- The short half of a swivel that joins the two seat pads of a wearable chair. It hinges on one pad's block and holds the axle on which the other half turns and slides.
- Datum: the hinge pin's axis, with the axle's axis at right angles through it.
- Hinge pin: steel, 4.0 mm; the part swings up to 56 degrees to either side on it.
- Fork round the pin: 11.5 mm wide at the pin, narrowing to 11.2 at its root, 12 mm behind. The fork's tips reach 13 mm ahead of the pin.
- The other half's end face, 22 mm across, comes to rest against this part 21 mm from the datum.
- Axle: steel, 6.0 mm; its last 12 mm are for this part. It has a ring groove 2.1 mm wide, 4.8 mm at the root, centred 2.8 mm from its tip. It must neither turn nor pull out.
- Loads: tugs and twists as the legs part; none of the wearer's weight.
- 10,000 a year, used indoors.

Since it only guides, this half can be plain PA6, moulded and cored out for mass.

The eye is 11 mm thick and 11 mm in radius, which fits the fork's width and clears its root by 1 mm. Its hole is 4.2 mm, so the steel pin runs directly in the nylon. Ahead of the fork's tips the part widens to a round body of 23 mm, whose end is the stop face at 21 mm.

The axle is pressed into a 5.92 mm bore, 12 mm deep. A press fit in nylon relaxes, so I don't trust it with the pull of the legs. A 2 mm steel dowel crosses beside the axle and is to lie in a notch in its side. Its hole runs 3.45 mm off the axle's axis and is drilled and reamed to 1.97 mm after moulding, because its place and fit matter.

In a ring groove the dowel would stop only the pull. Turning would be left to the press, and once that relaxes the axle could turn freely, which the brief forbids. So I ask the axle's designer for a notch across one side in place of the ring groove: 2.1 mm wide, centred 2.8 mm from the tip, with a flat floor 2.4 mm from the axis. The axle is pressed in with the notch facing the dowel's hole, which must then be clear right through. The dowel then lies 0.05 mm above that floor and stops the axle within 2 degrees. Until the axle's design has this notch, the need that it must not turn isn't met, and this part shouldn't be made.

Pockets from both faces core the eye and body down to a 2.4 mm web, but leave a wall round pin and axle. The mould parts along the axle's axis.

CAD program (OpenSCAD, mm):

```openscad
// Swivel stud. The short half of the swivel.

$fn = 96;
eps = 0.01;

DRAFT = 0.6;
PLAY = 0.2;  // of a pin that runs in a moulded hole
PRESS = 0.08;  // of a pin that is pressed into one
SMALL_PIN_D = 4;
EYE_T = 11;
EYE_R = 11;
SWIVEL_D = 23;
SWIVEL_MESH = [3.5, 5.4];  // its ribs cross, and are cored down to a web
SWIVEL_HOLE = [4.8, 7.4];
SWIVEL_WEB = 2.4;
SWIVEL_NECK = 14;
SWIVEL_COLLAR = 7;
AXLE_D = 6;
AXLE_FAST = 12;
KEEPER_D = 2;
KEEPER_HOLE = 1.97;
KEEPER_GROOVE_W = 2.1;
AXLE_KEEPER_AT = 2.8;
AXLE_GROOVE_D = 4.8;  // twice the distance from the axle's axis to the flat floor of its notch
AXLE_KEEPER_R = (AXLE_GROOVE_D + KEEPER_GROOVE_W) / 2;

SHORT_HALF = SWIVEL_NECK + SWIVEL_COLLAR;
AXLE_KEEPER = [SHORT_HALF - AXLE_FAST + AXLE_KEEPER_AT, 0, AXLE_KEEPER_R];  // along y, in the stud

function polar(radius, degrees) = radius * [cos(degrees), sin(degrees)];

// A rod along y, across the whole eye.
module cross_rod(diameter) {
    rotate([90, 0, 0])
        cylinder(d = diameter, h = 2 * EYE_T, center = true);
}

// A profile of [radius, x], turned about the x axis.
module turned(profile) {
    rotate([0, 90, 0])
        rotate_extrude()
            polygon(profile);
}

module above_and_below() {
    children();
    mirror([0, 0, 1]) children();
}

// A block on z = 0, narrowing upwards.
module drafted_block(size) {
    inset = size.z * tan(DRAFT);
    linear_extrude(size.z, scale = [1 - 2 * inset / size.x, 1 - 2 * inset / size.y])
        square([size.x, size.y], center = true);
}

// A slot from x = start to x = end, narrowing upwards.
module drafted_slot(start, end, width, r, depth) {
    hull()
        for (x = [start + r, end - r], y = [r - width / 2, width / 2 - r])
            translate([x, y, 0])
                cylinder(r1 = r, r2 = r - depth * tan(DRAFT), h = depth);
}

// The drafted pins that core a lattice.
module diamond_pockets(spots, size, depth) {
    a = size.x / 2;
    b = size.y / 2;
    flat_r = a * b / norm([a, b]);  // from the centre to a side
    for (spot = spots)
        translate(spot)
            linear_extrude(depth, scale = 1 - depth * tan(DRAFT) / flat_r)
                polygon([[a, 0], [0, b], [-a, 0], [0, -b]]);
}

module cores(length, bore, bore_from) {
    above = SWIVEL_D / 2 + 0.5;
    depth = above - SWIVEL_WEB / 2;
    along = SWIVEL_MESH.x;
    aside = SWIVEL_MESH.y;
    rows = floor((length - SWIVEL_NECK) / along) - 1;
    spots = [for (k = [0 : rows - 1], i = [-2 : 2]) if ((i + k) % 2 != 0)
        [SWIVEL_NECK + SWIVEL_COLLAR / 2 + k * along, i * aside]];
    difference() {
        above_and_below()
            translate([0, 0, above])
                mirror([0, 0, 1]) {
                    drafted_slot(-EYE_R - 3, SWIVEL_NECK - 1, EYE_T - 5.6, 1, depth);
                    diamond_pockets(concat([[SWIVEL_NECK, 0]], spots), SWIVEL_HOLE, depth);
                }
        cross_rod(SMALL_PIN_D + 4);
        turned([[0, bore_from - 2.4], [bore / 2 + 2, bore_from - 1.5], [bore / 2 + 2, length], [0, length]]);
    }
}

module eye() {
    block_l = SWIVEL_NECK + 1 + SWIVEL_D;
    intersection() {
        above_and_below()
            translate([SWIVEL_NECK + 1 - block_l / 2, 0, 0])
                drafted_block([block_l, EYE_T, SWIVEL_D / 2]);
        rotate([90, 0, 0])
            linear_extrude(2 * EYE_T, center = true) {
                circle(EYE_R);
                polygon([
                    polar(EYE_R, 85),
                    polar(EYE_R, -85),
                    [SWIVEL_NECK + 1, 1.2 - EYE_R],
                    [SWIVEL_NECK + 1, EYE_R - 1.2]
                ]);
            }
    }
}

// An eye at the origin and a round body along +x, cored from above and below down to a web and to the wall round its bore.
module swivel_half(length, bore, bore_from) {
    radius = SWIVEL_D / 2;
    difference() {
        union() {
            eye();
            turned([
                [0, SWIVEL_NECK - 0.9],
                [radius, SWIVEL_NECK + 0.3],
                [radius, length - 0.5],
                [radius - 0.5, length],
                [0, length]
            ]);
        }
        cores(length, bore, bore_from);
        cross_rod(SMALL_PIN_D + PLAY);
    }
}

module stud_core() {
    translate([SHORT_HALF - AXLE_FAST, 0, 0])
        rotate([0, 90, 0])
            cylinder(d = AXLE_D - PRESS, h = AXLE_FAST + eps);
}

difference() {
    swivel_half(SHORT_HALF, AXLE_GROOVE_D + 2 * KEEPER_D, SHORT_HALF - AXLE_FAST);
    stud_core();
    translate(AXLE_KEEPER) cross_rod(KEEPER_HOLE);
}
```
